Where a plastic cable hood is screwed on a motor's cast body, water must not reach the live terminals below, even under immersion to IP67. This part seals that joint in a milled seat of 15.8 x 17 mm with 2.1 mm corners, 1.05 mm deep; all sizes share the seat's centre. The terminal room opens inside it at 13 x 14.2 mm, the hood's flat foot closes it from above, and four M1.6 screws outside the seat pull the foot down to the metal. The body may reach 95 °C, and one is needed for each of 50,000 motors a year.

The depth of the seat sets the squeeze, because the hood comes to rest on metal. A ring 1.3 mm high in a 1.05 mm seat is pressed by 0.25 mm, or 19%, which four small screws can manage.

The ring measures 15.6 x 16.8 mm, so it drops in with 0.1 mm to spare all round. Its band is 1.3 mm wide and ends at the edge of the terminal room, so the milled floor supports all of it.

All long edges are rounded to 0.55 mm. Each face then starts as a narrow bead, which seals at a low force and spreads as the screws tighten. Nitrile rubber bears the 95 °C, though with little in hand. The ring is moulded, with the parting line round the middle of its height, away from both sealing faces.

The part in CadQuery (millimetres):

```python
"""Power gasket."""

import cadquery as cq

POWER_GASKET = (15.6, 16.8)
GASKET_W, GASKET_T, GASKET_R, GASKET_BEAD_R = 1.3, 1.3, 2, 0.55


def rounded(size, radius, grow=0.0):
    """A rounded rectangle, larger all round by grow."""
    return (
        cq.Sketch()
        .rect(size[0] + 2 * grow, size[1] + 2 * grow)
        .vertices()
        .fillet(radius + grow)
        .reset()
    )


size = POWER_GASKET

opening = cq.Workplane("XY").placeSketch(rounded(size, GASKET_R, -GASKET_W)).extrude(GASKET_T)

ring = (
    cq.Workplane("XY")
    .placeSketch(rounded(size, GASKET_R))
    .extrude(GASKET_T)
    .cut(opening)
    .faces("|Z")
    .edges()
    .fillet(GASKET_BEAD_R)
)

result = ring
```
